Four of these hold up a launch stand with a drone on it, 906 g in all, with the centre of mass no more than 281 mm above the ground. Each fits a hub socket of 4.2 mm bore and 30.5 mm depth that points 55 degrees away from straight down, its floor 9 mm from the point on the stand's axis where all four legs' lines meet. The stand must not tip on a 10 degree slope, one leg may briefly take the whole weight, it lives outdoors and is packed away daily, and 600 legs are needed a year.

A plain 4 mm rod fills the socket and leaves a thin gap for adhesive, so the leg needs only to be sawn to length, deburred and then anodised, which covers the cut ends too.

The length comes from tipping. At 125 mm the feet touch the ground 108.6 mm from the axis, so the edge between two feet lies 76.8 mm out. With the mass 281 mm up, the stand tips at about 15 degrees, or 14 with the craft's lean on its pin, against the 10 asked for.

The whole weight on one foot puts 9 N x sin 55° = 7.4 N across the leg, 94.5 mm from the socket's mouth. That is 697 N mm on a section of 6.28 mm³, or 111 MPa. 7075-T6 takes this without a lasting bend. Anodising protects it outdoors.

The part in CadQuery (millimetres):

```python
"""Stand leg."""

import cadquery as cq

ROD_D = 4
LEG_L = 125

leg = cq.Workplane("XY").circle(ROD_D / 2).extrude(LEG_L)

result = leg
```
